The pinion passes a tiny motor's torque, 1.7 mN m at stall, to the first wheel of a servo's gear train, and turns at up to 36,000 rpm. The motor shaft is 1.0 mm to h6 and stands 2.75 mm out of the motor's face, which is the datum. The wheel has 19 teeth of module 0.2, a 20-degree pressure angle and a profile shift of -0.4; its axis is 2.9 mm away and its teeth lie 2.0 to 2.6 mm above the datum. Other wheels pass close to the shaft below 1.6 mm and above 3.1 mm. The shop cannot cut teeth finer than module 0.3. It runs greased, and 200,000 are needed each year.

At 2.9 mm centres and module 0.2 the pair has 29 teeth, so the pinion gets 10. The tooth force is only 1.7 mN m / 1.0 mm = 1.7 N, which brass carries easily. Brass also comes as drawn pinion wire, so the shop parts off lengths and never cuts a tooth.

A shift of +0.4 matches the wheel and takes away most of the undercut that 10 teeth would have. The bore is reamed to 0.98 mm H6, 0.008 to 0.02 tight on the shaft, and leaves 0.31 mm of brass under the tooth roots.

The pinion is 0.8 mm long. Flush with the shaft's end it spans 1.95 to 2.75 mm, covering the wheel's face and staying clear of the wheels above and below. Both ends of the bore are chamfered to start the press.

CAD program (CadQuery, mm):

```python
"""Motor pinion; z = 0 is its end toward the motor, 1.95 above the motor's face."""

import math
import cadquery as cq

MOTOR_SHAFT_D = 1.0


class Teeth:
    def __init__(self, module, count, shift, pressure_angle, addendum, dedendum):
        self.module = module
        self.count = count
        self.shift = shift
        self.pressure_angle = pressure_angle
        self.addendum = addendum
        self.dedendum = dedendum

    @property
    def pitch_r(self):
        return self.module * self.count / 2

    @property
    def tip_r(self):
        return self.pitch_r + self.module * (self.addendum + self.shift)

    @property
    def root_r(self):
        return self.pitch_r - self.module * (self.dedendum - self.shift)


BACKLASH = 0.04  # of the mesh, half of it taken from each gear; centres 0.04 too close take up 0.03
WHEEL_ADDENDUM, ROOT_CLEARANCE = 1.1, 0.3  # in modules


def stage(module, pinion, wheel, shift, addendum, pressure_angle=20):
    """A pinion and the wheel that it drives, shifted by equal and opposite amounts; the pinion's addendum leaves it a tip land."""
    return (Teeth(module, pinion, shift, pressure_angle, addendum, WHEEL_ADDENDUM + ROOT_CLEARANCE),
            Teeth(module, wheel, -shift, pressure_angle, WHEEL_ADDENDUM, addendum + ROOT_CLEARANCE))


MOTOR_PINION, _ = stage(0.2, 10, 19, 0.4, 0.95)
BORE_CHAMFER = 0.08
MOTOR_PINION_L, MOTOR_PINION_PRESS = 0.8, 0.02  # tight on the motor's h6 shaft at every limit, also warm


def polar(radius, angle):
    return radius * math.cos(angle), radius * math.sin(angle)


def tooth_outline(teeth):
    """Involute spur teeth with rounded roots; one tooth points along +x."""
    alpha = math.radians(teeth.pressure_angle)
    base_r, step = teeth.pitch_r * math.cos(alpha), 2 * math.pi / teeth.count
    foot_r = max(base_r, teeth.root_r + ROOT_CLEARANCE * teeth.module)

    def half_angle(radius):
        roll = math.acos(min(1, base_r / radius))
        at_pitch = (math.pi / 2 + 2 * teeth.shift * math.tan(alpha) - BACKLASH / teeth.module / 2) / teeth.count
        return at_pitch + math.tan(alpha) - alpha - math.tan(roll) + roll

    radii = (foot_r, (foot_r + teeth.tip_r) / 2, teeth.tip_r)
    outline = cq.Workplane("XY").moveTo(*polar(foot_r, -half_angle(foot_r)))
    for middle in (k * step for k in range(teeth.count)):
        rising, falling = ([polar(r, middle + side * half_angle(r)) for r in radii] for side in (-1, 1))
        outline = (
            outline
            .threePointArc(rising[1], rising[2])
            .threePointArc(polar(teeth.tip_r, middle), falling[2])
            .threePointArc(falling[1], falling[0])
            .threePointArc(polar(teeth.root_r, middle + step / 2), polar(foot_r, middle + step - half_angle(foot_r)))
        )
    return outline.close()


result = (
    tooth_outline(MOTOR_PINION)
    .extrude(MOTOR_PINION_L)
    .faces(">Z").workplane(origin=(0, 0, 0))
    .hole(MOTOR_SHAFT_D - MOTOR_PINION_PRESS)
    .edges().filter(lambda e: e.IsClosed())
    .chamfer(BORE_CHAMFER)
)
```
